A quarter-turn pawl locks a plug-in bucket behind the shelf of its cabinet. There are two per bucket, so 4,000 a year, used indoors.

It sits on a screw whose 8 mm shank ends in a shoulder. Behind that come a 6 mm spigot with two flats 5 mm apart and 2.7 mm long, then an M5 thread with washer and lock nut.

The bucket's plate is 2 mm thick, its inner face 10 mm below the screw's axis. Open, the pawl lies rightward along it. Shut, it points down through a slot and reaches at least 12 mm past the outer face. The slot extends 30 mm right of the axis and 7 mm before and behind the shoulder. The opening's left edge, 10 mm from the axis, can serve as a stop.

The tip must ride in behind the shelf if the bucket is not quite home. A latch left shut takes 280 N rearward, 21 mm from the axis.

S355 sheet, 3 mm thick, is laser cut, bent once and zinc plated. The load case is a bucket pulled with one latch still shut. At the edge of the screw's shank the pawl is 16 mm wide: 280 x (21 − 4) / 24 = 198 MPa. Round the keyed hole I estimate 260 MPa, still to be tested, which is more than S235 would stand.

The lower edge lies 10 mm from the axis, and that one dimension gives both stops. Open, a 13 mm tail laps 3 mm onto the plate beyond the opening. Shut, the same edge meets the opening's side.

The tip is 27 mm from the axis, so it reaches 15 mm past the plate. Its last 12 mm are bent back 10 degrees. That sets the tip back 2.1 mm, to slide in behind the shelf.

The hole is 6.2 mm across with flats 5.2 mm apart. As the screw's flats are shorter than the sheet is thick, the nut clamps the pawl.

CAD program (build123d, mm):

```python
"""Latch pawl. Origin: on the screw's axis, front face."""

from math import radians, tan
from build123d import *

FRAME_T = 2
BEND_R = 1.6
CORNER_R = 1
LATCH_Z = 12
LATCH_SHANK, LATCH_SPIGOT = 8, 6  # the step between them is the pawl's seat, a full ring
LATCH_DROP = LATCH_Z - FRAME_T  # the pawl's lower edge bears this far from the axis, open and shut
PAWL_T = 3
PAWL_REACH = 27
PAWL_TAIL = 13
PAWL_TOP = 6
PAWL_KNEE, PAWL_RAMP, PAWL_BEND_R = 15, 10, 6  # the tip is bent back from there, so that it rides on behind the shelf
LATCH_FLATS = 5
PAWL_PLAY = 0.2


def front(y):
    """Sketch plane (x, z) at depth y, facing the front."""
    return Plane.XZ.offset(-y)


def level(z):
    return Plane.XY.offset(z)


def outline(*corners):
    """A polygon through (u, v) or (u, v, corner radius)."""
    with BuildSketch() as sketch:
        Polygon(*[c[:2] for c in corners], align=None)
        for u, v, radius in (c for c in corners if len(c) == 3):
            fillet(sketch.vertices().sort_by_distance((u, v, 0))[0], radius)
    return sketch.sketch


def bent(path, thickness, radius=BEND_R):
    """The section of a sheet that is bent along the middle line path, with that inner radius."""
    points = [Vector(p) for p in path]
    ways = [(b - a).normalized() for a, b in zip(points, points[1:])]
    faces = {1: [], -1: []}
    for point, before, after in zip(points, ways[:1] + ways, ways + ways[-1:]):
        mitre = Vector(0, 0, 1).cross(before + after) * (thickness / 2 / (1 + before.dot(after)))
        turn = before.cross(after).Z
        for hand, corners in faces.items():
            corner = point + mitre * hand
            rounded = (radius if turn * hand > 0 else radius + thickness,) if abs(turn) > 1e-6 else ()
            corners.append((corner.X, corner.Y, *rounded))
    return outline(*faces[-1], *reversed(faces[1]))


mid = PAWL_T / 2
path = [(-PAWL_TAIL, mid), (PAWL_KNEE, mid), (PAWL_REACH, mid + (PAWL_REACH - PAWL_KNEE) * tan(radians(PAWL_RAMP)))]
with BuildPart() as pawl:
    extrude(level(-LATCH_DROP) * bent(path, PAWL_T, PAWL_BEND_R), LATCH_DROP + PAWL_TOP)
    ends = pawl.faces().sort_by(Axis.X)
    fillet((ends[0].edges() + ends[-1].edges()).filter_by(Axis.Z, reverse=True), CORNER_R)
    with BuildSketch(front(PAWL_T)):  # keyed on the screw's flats
        Circle((LATCH_SPIGOT + PAWL_PLAY) / 2)
        Rectangle(LATCH_SHANK, LATCH_FLATS + PAWL_PLAY, mode=Mode.INTERSECT)
    extrude(amount=PAWL_T, mode=Mode.SUBTRACT)

result = pawl.part
```
